One end of an underwater electronics pod must be closed against 3 MPa of sea water and let all its leads through. The pod's tube is 170 mm outside and 158 mm in the bore, widened to 161 mm over the first 10 mm, where four M4 screws enter radially 6 mm from the end, at 45 degrees to the vertical. Seven bulkhead connectors M12x1.5, with 21 mm plug sleeves to be gripped by hand, and one depth sensor M20x1.5 must fit, with a port for a vacuum test and some spares. A 34 mm zinc anode sits on the outside. Inside, a tray is held by two M5 screws, 16 mm either side of the middle and 29 mm below it. Volume: 20 a year.

Pressure sets the thickness. The disc bears on the tube's end at a radius of about 83 mm, and at 18 mm thick it sees 1.24 × 3 × (83/18)² = 79 MPa. A hole in the middle doubles that to about 160 MPa; 6061-T6 stands 240. At 12 mm the same edge would see over 350 MPa.

The cap is turned from a billet, so flange, spigot and grooves share one axis. The spigot is 30 mm long and carries two O-rings of 3 mm cord, at 18 and 24.5 mm, beyond the tube's wide mouth. They pass the screw holes without being squeezed. Behind the disc a 144 mm recess saves weight.

The sensor takes the middle. Eleven M12 ports stand on a 58 mm radius, 27 degrees apart. That is 27 mm between centres and leaves 6 mm between plug sleeves. Seven take leads; four hold test plugs and are the spares. The gap at the bottom is for the anode.

The part in FreeCAD (millimetres):

```python
"""Connector cap."""

import math

import FreeCAD as App
import Part
from FreeCAD import Vector

Z = Vector(0, 0, 1)


def polar(radius, angle):
    return radius * math.cos(math.radians(angle)), radius * math.sin(math.radians(angle))


def turned(edges):
    """A solid of revolution about Z from a closed profile in the XZ plane."""
    solid = Part.Face(Part.Wire(edges)).revolve(Vector(0, 0, 0), Z, 360)
    if solid.Volume < 0:
        solid.reverse()
    return solid


PITCH = {4: 0.7, 5: 0.8}


def tapped(at, along, m, length, pitch=None):
    """The body to cut for a tapped hole: thread, core drilling and drill point."""
    pitch = pitch or PITCH[m]
    d = round(m - pitch, 1)
    depth = length + 2.5 * pitch
    corners = [(0, 0), (m / 2, 0), (m / 2, length), (d / 2, length), (d / 2, depth), (0, depth + 0.3 * d), (0, 0)]
    body = turned(Part.makePolygon([Vector(x, 0, z) for x, z in corners]).Edges)
    body.Placement = App.Placement(Vector(*at), App.Rotation(Z, along))
    return body


PORT_M = 12
MAIN_PORT_M = 20
PORT_PITCH = 1.5
POD_D = 170
POD_FLANGE = 8
POD_BORE, POD_SPIGOT, POD_RECESS, POD_RECESS_Z = 158, 30, 144, 10
POD_SEALS_AT, POD_GROOVE_DEPTH, POD_GROOVE_WIDTH = (18, 24.5), 2.4, 3.8  # for a 3 mm cord, squeezed 20 %
POD_RELIEF_D = 161
POD_RELIEF = 10
POD_SCREW_Z, POD_SCREW_ANGLES = 6, (45, 135, 225, 315)
POD_PORT_R = 58
CONTROL_PORTS = {"link": -45, "sonar": 90, "positioner": 117, "navigation camera": 144, "main camera": 171, "low camera": 198, "altimeter": 225}
CONTROL_VENTS = [polar(POD_PORT_R, a) for a in (-18, 9, 36, 63)]
ANODE_Y = -58
TRAY_Y = -54
TRAY_BOLTS = [(-16, 25), (16, 25)]


def pod_cap_section():
    r, step, root = POD_BORE / 2 - 0.05, POD_RELIEF_D / 2 - 0.05, POD_BORE / 2 - POD_GROOVE_DEPTH
    grooves = [(radius, z + side * POD_GROOVE_WIDTH / 2) for z in POD_SEALS_AT for radius, side in ((r, -1), (root, -1), (root, 1), (r, 1))]
    recess, fillet = POD_RECESS / 2, 3
    corners = [
        (recess - fillet, POD_RECESS_Z),
        (0, POD_RECESS_Z),
        (0, -POD_FLANGE),
        (POD_D / 2 - 1, -POD_FLANGE),
        (POD_D / 2, -POD_FLANGE + 1),
        (POD_D / 2, 0),
        (step, 0),
        (step, POD_RELIEF - 0.5),
        (step - 0.5, POD_RELIEF),
        (r, POD_RELIEF),
        *grooves,
        (r, POD_SPIGOT - 1),
        (r - 1, POD_SPIGOT),
        (recess + 0.5, POD_SPIGOT),
        (recess, POD_SPIGOT - 0.5),
        (recess, POD_RECESS_Z + fillet),
    ]
    points = [Vector(x, 0, z) for x, z in corners]
    x, z = polar(fillet, -45)
    middle = Vector(recess - fillet + x, 0, POD_RECESS_Z + fillet + z)
    return [*Part.makePolygon(points).Edges, Part.Arc(points[-1], middle, points[0]).toShape()]


def port_holes(ports, vents):
    spots = [((0, 0), MAIN_PORT_M), *((polar(POD_PORT_R, a), PORT_M) for a in ports.values()), *((at, PORT_M) for at in vents)]
    return [tapped((*at, -POD_FLANGE), Z, m, POD_FLANGE + POD_RECESS_Z + 3, PORT_PITCH) for at, m in spots]


POD_CAP_HOLES = [tapped((*polar(POD_RELIEF_D / 2, a), POD_SCREW_Z), Vector(*polar(-1, a), 0), 4, 9) for a in POD_SCREW_ANGLES]
TRAY_CAP_HOLES = [tapped((y, TRAY_Y + z, POD_RECESS_Z), Vector(0, 0, -1), 5, 10) for y, z in TRAY_BOLTS]
POD_ANODE_HOLE = tapped((0, ANODE_Y, -POD_FLANGE), Z, 5, 8)
CONTROL_CAP_HOLES = [*port_holes(CONTROL_PORTS, CONTROL_VENTS), POD_ANODE_HOLE, *POD_CAP_HOLES, *TRAY_CAP_HOLES]

piece = turned(pod_cap_section())
result = piece.cut(CONTROL_CAP_HOLES)
Part.show(result)
```
